This part carries one drive wheel of a loaded robot and turns it. All positions run outward from the face of the reducer, whose 22 mm shaft is 40 mm long, has a 6 x 6 x 32 mm key and gives 115 Nm at peak. Two 35 x 72 x 17 mm ball bearings lie at 16 to 33 mm and 45 to 62 mm in a fixed housing that ends at 66 mm, with 12 mm long spacers between their inner and between their outer rings. The wheel's web, 6 mm thick with a 50 mm centre hole and six 9 mm holes on a 74 mm circle, has its inner face at 79 mm; the tyre's middle is at 69 mm. The 200 mm wheel brings 2.9 kN upward and up to 1.4 kN sideways at the floor. The reducer's shaft may carry torque only, and the bearings must be clamped without play. 800 a year.

The wheel's forces go straight into the bearings through a hollow stub with a flange, and the reducer's shaft merely plugs into its 22 mm bore. The tyre's middle is only 15.5 mm outside the outer bearing's middle. The weight therefore adds 45 Nm to the 140 Nm of the sideways force, and the 35 mm section sees about 52 MPa.

At 115 Nm the key presses on its keyway with about 160 MPa. With that, and a thin wall over the keyway, 42CrMo4 is the right steel.

The bearing seat, the 44 mm shoulder and the M35x1.5 thread are turned in one chucking, so they run true to each other. A locknut on the thread clamps both inner rings, with the spacer between them, against the shoulder. The flange is 96 mm across and 10 mm thick, with six M8 threads, and a 50 mm pilot centres the wheel. The keyway is broached through the full length.

The model, in CadQuery:

```python
"""Axle. z = 0 is its threaded end, 4.5 mm outside the reducer's face, and z runs outward.
WEB_Y and AXLE_Y count from the robot's middle, where the reducer's face lies at 310."""

import math
import cadquery as cq


def sin(a): return math.sin(math.radians(a))


def cos(a): return math.cos(math.radians(a))


def ring(pcd, count, start=0, at=(0, 0)):
    """Points of a bolt circle."""
    return [(at[0] + pcd / 2 * cos(start + 360 * k / count), at[1] + pcd / 2 * sin(start + 360 * k / count)) for k in range(count)]


LEAD = 0.5  # lead-in chamfer of turned pieces
WHEEL_BOLTS = ring(74, 6)
WEB_Y = 389
AXLE_Y = 314.5
AXLE_NUT = 11
WHEEL_GEAR = (86, 95, 22, 40, 6, (6, 6, 32, 3.5))
AXLE = [(35, AXLE_NUT), (32.6, 2.5), (35.01, 44), (44, 7), (96, 10), (49.97, 5)], [(WHEEL_GEAR[2], WEB_Y + 5 - AXLE_Y)]  # starts with M35x1.5 for a GUK nut


def keyway_depth(gear):
    """From the axis to the floor of a hub's DIN 6885 keyway."""
    return gear[2] / 2 + gear[5][1] - gear[5][3] + 0.3


def keyway(gear, length):
    return cq.Workplane("XY").box(keyway_depth(gear), gear[5][0], length, centered=(False, True, False))


def contour(steps, side):
    """Points (r, z) along turned steps, outside (1) or inside (-1), with a lead-in on each proud corner."""
    points, z = [], 0
    for k, (d, length) in enumerate(steps):
        drops = [side * (d - steps[j][0]) / 2 if 0 <= j < len(steps) else d for j in (k - 1, k + 1)]
        before, after = [drop > 3.1 * LEAD and length > 3 * LEAD for drop in drops]
        points += [(d / 2 - side * LEAD, z), (d / 2, z + LEAD)] if before else [(d / 2, z)]
        z += length
        points += [(d / 2, z - LEAD), (d / 2 - side * LEAD, z)] if after else [(d / 2, z)]
    return points


def length_of(profile):
    return sum(length for _, length in profile[0])


def turned(profile):
    points = contour(profile[0], 1) + contour(profile[1], -1)[::-1]
    return cq.Workplane("XZ").polyline(points).close().revolve(360, (0, 0, 0), (0, 1, 0))


bolt_holes = cq.Workplane("XY").pushPoints(WHEEL_BOLTS).circle(8 / 2).extrude(length_of(AXLE))

result = turned(AXLE).cut(bolt_holes).cut(keyway(WHEEL_GEAR, length_of(AXLE)))
```
